Each hinge in the robot's arms and neck is a fork with a drive on one side. This part is the removable other side, and it holds the outer ring of a 37 by 9 mm bearing on the joint axis.

From that axis, the fork's base runs from 81 to 124 mm and is 50 mm wide. It has M4 threads at 88 and 116 mm and 5 mm dowels at 102 mm, all 20 mm to either side of the centre line. Guards need M4 threads in your part at 88 and 116 mm, 9 mm to either side, and a cap needs two at 35 mm, 8 mm to either side.

At the wrist the next joint swings past: between 54 and 65 mm from the axis, only 17 mm to either side of the centre line is free. A neighbouring drive's 147 N m can push the bearing sideways with 2 kN. The bearing's inner ring is already fixed along its pin. Make 22 a year.

The inner ring already fixes the bearing along the axis. A shoulder in my part would fight it, so the bore goes straight through at 37.04 mm. The ring finds its own place as the fork is closed, and retaining compound then holds it.

I mill the cheek from 10 mm 7075, with the bore and the outline in one set-up. An eye of 26 mm radius surrounds the bearing. Toward the base, two hollows of 20 mm radius narrow the cheek to 26 mm, so the next joint passes with some 3 mm to spare.

That neck is the weak section. 2 kN at 60 mm make 120 N m, and on 10 by 26 mm this is about 107 MPa, a quarter or less of the yield strength.

Four M4 screws are sunk 4.5 mm to keep the outside flat for guards. The dowels slip into the cheek and take the shear, so it goes back in line after service.

The part in FreeCAD (millimetres):

```python
"""Fork cheek."""

import math
import FreeCAD as App
import Part
from FreeCAD import Vector

CLEAR = {2.5: 2.9, 3: 3.4, 4: 4.5, 5: 5.5, 6: 6.6, 8: 9}
HEAD = {2.5: 4.5, 3: 5.5, 4: 7, 5: 8.5, 6: 10, 8: 13}
LEAD_IN, SUNK, GLUE_GAP, PRESS = 0.5, 4.5, 0.04, 0.02
DOWEL = (5, 12)  # hardened pins take the shear where a cheek meets its base
PLATE = 10
IDLE_BEARING = (20, 37, 9)
BLOCK_HALF = 25
FORK = 124
FORK_THROAT = 81
IDLE_EYE = 26
GUARD_ROWS = (88, 116)
GUARD_PITCH = 18
FORK_SCREWS, FORK_DOWELS = [(x, y) for x in GUARD_ROWS for y in (-20, 20)], [(102, -20), (102, 20)]
CHEEK_WAIST = (60, 33, 20)  # the hollows let the next link swing past the cheek
CAP_HOLES = [(35, -8), (35, 8)]


def polar(radius, angle, centre=(0, 0)):
    return Vector(centre[0] + radius * math.cos(math.radians(angle)), centre[1] + radius * math.sin(math.radians(angle)), 0)


def grid(xs, ys):
    return [(x, y) for x in xs for y in ys]


def tangents(circles):
    """For each circle (x, y, r), taken anticlockwise, the angle from its centre at which a band round them all leaves it."""
    return [math.degrees(math.atan2(b[1] - a[1], b[0] - a[0]) - math.acos((a[2] - b[2]) / math.dist(a[:2], b[:2]))) for a, b in zip(circles, circles[1:] + circles[:1])]


def around(*circles):
    """A face bounded by arcs of the circles (x, y, r) and their tangents. A negative r is a hollow corner, 0 a sharp one."""
    ways, edges = tangents(circles), []
    for k, (x, y, r) in enumerate(circles):
        after = circles[(k + 1) % len(circles)]
        sweep = math.copysign((ways[k] - ways[k - 1]) * math.copysign(1, r) % 360, r)
        if r:
            edges.append(Part.Arc(*(polar(r, ways[k] - sweep * f, (x, y)) for f in (1, 0.5, 0))).toShape())
        edges.append(Part.LineSegment(polar(r, ways[k], (x, y)), polar(after[2], ways[k], after)).toShape())
    return Part.Face(Part.Wire(edges))


def holes(points, d, depth=PLATE):
    """Holes up from the cheek's outer face."""
    return [Part.makeCylinder(d / 2, depth, Vector(x, y, -PLATE)) for x, y in points]


def screw_holes(points, thread, sunk):
    """Clearance holes, counterbored by sunk."""
    return holes(points, CLEAR[thread]) + holes(points, HEAD[thread] + 1, sunk)


def dowel_holes(points):
    """Reamed: a slip fit right through the cheek."""
    return holes(points, DOWEL[0] + PRESS)


def idle_seat():
    """With no shoulder, the bearing finds its place as the fork is closed, and is bonded there."""
    d = IDLE_BEARING[1] + GLUE_GAP
    return holes([(0, 0)], d) + [Part.makeCone(d / 2, d / 2 + LEAD_IN, LEAD_IN, Vector(0, 0, -LEAD_IN))]


FORK_BASE = (FORK_THROAT, -BLOCK_HALF, 0), (FORK, -BLOCK_HALF, 0), (FORK, BLOCK_HALF, 0), (FORK_THROAT, BLOCK_HALF, 0)
CHEEK_HOLES = grid(GUARD_ROWS, (-GUARD_PITCH / 2, GUARD_PITCH / 2))

x, y, r = CHEEK_WAIST
cheek = around((0, 0, IDLE_EYE), (x, -y, -r), *FORK_BASE, (x, y, -r)).extrude(Vector(0, 0, -PLATE))
cheek = cheek.cut(idle_seat())
cheek = cheek.cut(dowel_holes(FORK_DOWELS))
cheek = cheek.cut(screw_holes(FORK_SCREWS, 4, SUNK))
cheek = cheek.cut(holes(CHEEK_HOLES + CAP_HOLES, 4))

result = cheek.removeSplitter()
Part.show(result)
```
